The front wheel of a small three-wheeled sweeper runs between two fork legs, and needs an axle that can be drawn out at the roadside with spanners.
- Datum: the wheel's middle plane.
- Fork legs: 10 mm thick, inner faces at ±81 mm, with 17.3 mm holes right through.
- Wheel bearings: two 6203, 17 mm bore, centred at ±29 mm. Spacer tubes stand between them and out to the legs.
- The axle must clamp legs, spacers and inner rings into one stack.
- Wheel load: 1,600 N, and 3,200 N over bumps, with 320 N sideways at the floor, 140 mm below the axle.
- Rain and hosing; 200 a year.

I treat the axle as a bar resting on the legs. Over a bump each bearing loads it with 1,600 N, 57 mm in from the leg's middle. That is 91 N·m. The side force shifts load to one bearing and makes it 106 N·m, or 220 MPa at 17 mm. Mild steel would be near its limit, so it is C45, turned and zinc-plated.

The shank is ground to 16.96 mm to slide through the bearings. That leaves only 0.04 mm to spare, and square ends, 0.48 mm proud of the threads, could catch on the legs and inner rings. So each end of the shank has a 0.4 mm chamfer. Both ends carry M16, the largest standard coarse thread that still passes a 17 mm bore. With a nut at each end there is no head to forge or weld, and the axle can be drawn from either side.

The shank is 179 mm long, against 182 mm over the legs. It ends 1.5 mm inside each outer face, so the nuts pull on the stack and never on the shoulders. Each thread is 26 mm long, enough for a 3 mm washer and a full lock nut.

The part in build123d (millimetres):

```python
"""Front axle. It lies along z from one end, z = 0; the wheel's middle plane is at z = 115.5."""

from math import hypot
from build123d import *

LEAD_IN = 0.5
FORK_T = 10
FORK_INNER = 162
FRONT_AXLE_THREAD = 26
FRONT_AXLE = [(16, FRONT_AXLE_THREAD), (16.96, FORK_INNER + 2 * FORK_T - 3), (16, FRONT_AXLE_THREAD)]
SHANK_CHAMFER = 0.4  # the shank stands only 0.48 proud of the threads, too little for LEAD_IN


def contour(steps, way=1):
    """The (radius, z) corners along a stepped outside (way 1) or bore (way -1), with a lead-in on each free edge that stands more than LEAD_IN proud."""
    points, z = [], 0
    for k, (d, length) in enumerate(steps):
        r = d / 2
        free = [not 0 <= n < len(steps) or way * (d - steps[n][0]) > 2 * LEAD_IN for n in (k - 1, k + 1)]
        points += [(r - way * LEAD_IN, z), (r, z + LEAD_IN)] if free[0] else [(r, z)]
        z += length
        points += [(r, z - LEAD_IN), (r - way * LEAD_IN, z)] if free[1] else [(r, z)]
    return points


def outline(points, plane=Plane.XY):
    """A polygon on a plane; a third number rounds that corner."""
    face = Face(Wire.make_polygon([(p[0], p[1], 0) for p in points]))
    for x, y, radius in (p for p in points if len(p) == 3):
        face = face.fillet_2d(radius, [min(face.vertices(), key=lambda v: hypot(v.X - x, v.Y - y))])
    return plane * (face if face.normal_at().Z > 0 else -face)


def half_section(points):
    return outline(points, Plane.XZ)


def stepped(outside, bore=None):
    """The half section of a turned piece."""
    points = contour(outside)
    return half_section(points + (contour(bore, -1)[::-1] if bore else [(0, points[-1][1]), (0, 0)]))


outside = FRONT_AXLE
bore = None

with BuildPart() as part:
    revolve(stepped(outside, bore), Axis.Z)
    chamfer(part.edges().filter_by(GeomType.CIRCLE).sort_by(SortBy.RADIUS)[-2:], SHANK_CHAMFER)  # both ends of the shank

result = part.part
```
